Needed: the fixed iron of a 24 V brake magnet, 30,000 a year. Its pole face is z = 0, and an armature 70 mm across lies 0.15 mm before it. It houses a coil on a bobbin 37.3 mm inside, 52.7 mm outside and 12.7 mm long, whose leads go out at 90° to a socket 5.9 mm wide. Six 5 mm springs, 12 mm long when they press the armature away, act at 30.5 mm radius, at 15° and every 60° on. At that radius M3 screws from the front end in it at 0, 120 and 240°, and others pass through at 60, 180 and 300°. Round each of these six a spacer 5.5 mm across stands on the pole face, and the spacers set the gap. Three M3 screws enter from behind at 29.5 mm radius, at 105, 225 and 345°. An 11.8 mm shaft turns inside, and a rib 8.2 mm wide reaches in to 30.4 mm at 270°. The screws from behind draw it against pads that stand 17 mm behind the pole face. It works at 120 °C.

The body is a ring-shaped pot magnet. Pressing it from soft iron powder without carbon forms the coil pocket in one stroke, where turning pocket and bore would cut 29% of a solid blank to chips. Both faces are then ground, since the gap is only 0.15 mm.

It is 70 mm across and 17 mm long. The pocket runs from 37 to 53 mm and is 13 mm deep, which keeps the bobbin 0.3 mm below the pole face and leaves a 4 mm back for the flux. An 18 mm bore clears the shaft. A 7 mm slot leads the wires out to the socket.

The spring holes are 5.5 mm wide and 11.85 mm deep; with the gap, that makes the springs' 12 mm. They leave only 1.25 mm of iron to the pocket, too thin to press, so they are drilled after sintering, like the screw holes. The threads are 7 mm deep in front and 7.5 mm behind. A 9.2 mm notch passes the rib with 0.5 mm a side.

The part in CadQuery (millimetres):

```python
"""Brake body. The magnet's iron: z = 0 is its pole face."""

import math
import cadquery as cq

PITCH = {2: 0.4, 2.5: 0.45, 3: 0.5, 4: 0.7, 5: 0.8}
CLEAR = {2: 2.4, 2.5: 2.9, 3: 3.4, 4: 4.3}
DRILL_POINT = 140
MOUTH = 0.4  # a tapped hole's countersink, over the thread's diameter
MIDDLE_DOWEL = (0, -34.5)
BRAKE_D = 70
BRAKE_PCD = 61
POLE_BORE = 18
BRAKE_BODY_L = 17
AIR_GAP = 0.15  # set within 0.03 by spacers that are sorted by length; the magnet lifts up to 0.29
SPACER_TAP = 7
PLATE_ANGLES, MOUNT_ANGLES, SPRING_ANGLES = (0, 120, 240), (60, 180, 300), range(15, 360, 60)
WALL_ANGLES = (105, 225, 345)
WALL_PCD = 59
WALL_TAP = 7.5
POCKET_ID, POCKET_OD, POCKET_DEPTH = 37, 53, 13
SPRING_L = 12
SPRING_HOLE = 5.5
LEAD_SLOT_W = 7
KEY_RIB_W, KEY_RIB_PLAY = 8.2, 1


def polar(r, angle):
    return (r * math.cos(math.radians(angle)), r * math.sin(math.radians(angle)))


def slope(angle):
    return math.tan(math.radians(angle))


def tapped_hole(d, depth):
    """A countersunk hole from z = 0 down, with the drill's point under it."""
    drill, drilled = d - PITCH[d], depth + 2 * PITCH[d]
    return (
        cq.Workplane("XZ")
        .polyline([
            (0, 0), ((d + MOUTH) / 2, 0), (d / 2, -MOUTH / 2), (d / 2, -depth), (drill / 2, -depth),
            (drill / 2, -drilled), (0, -drilled - drill / 2 / slope(DRILL_POINT / 2))])
        .close()
        .revolve(360, (0, 0, 0), (0, 1, 0))
    )


WALL_SCREWS = [polar(WALL_PCD / 2, angle) for angle in WALL_ANGLES]


def brake_places(angles):
    return [polar(BRAKE_PCD / 2, angle) for angle in angles]


notch_w = KEY_RIB_W + KEY_RIB_PLAY
notch_y = MIDDLE_DOWEL[1] + KEY_RIB_PLAY / 2  # where the notch's round end is centred

body = (
    cq.Workplane("XY")
    .circle(BRAKE_D / 2)
    .circle(POLE_BORE / 2)
    .extrude(BRAKE_BODY_L)
    # The notch passes the housing's rib.
    .pushPoints([(0, notch_y - 5)])
    .slot2D(10 + notch_w, notch_w, 90)
    .cutBlind(BRAKE_BODY_L)
    # The ring that takes the coil, and the slot for its leads.
    .pushPoints([(0, 0)])
    .circle(POCKET_OD / 2)
    .circle(POCKET_ID / 2)
    .cutBlind(POCKET_DEPTH)
    .pushPoints([(0, (POCKET_ID + POCKET_OD) / 4 + BRAKE_D / 2)])
    .rect(LEAD_SLOT_W, BRAKE_D)
    .cutBlind(POCKET_DEPTH)
    .pushPoints(brake_places(SPRING_ANGLES))
    .circle(SPRING_HOLE / 2)
    .cutBlind(SPRING_L - AIR_GAP)
    .pushPoints(brake_places(MOUNT_ANGLES))
    .circle(CLEAR[3] / 2)
    .cutBlind(BRAKE_BODY_L)
)

spacer_hole = tapped_hole(3, SPACER_TAP).rotate((0, 0, 0), (1, 0, 0), 180)
for x, y in brake_places(PLATE_ANGLES):
    body = body.cut(spacer_hole.translate((x, y, 0)))

wall_hole = tapped_hole(3, WALL_TAP)
for x, y in WALL_SCREWS:
    body = body.cut(wall_hole.translate((x, y, BRAKE_BODY_L)))

result = body
```
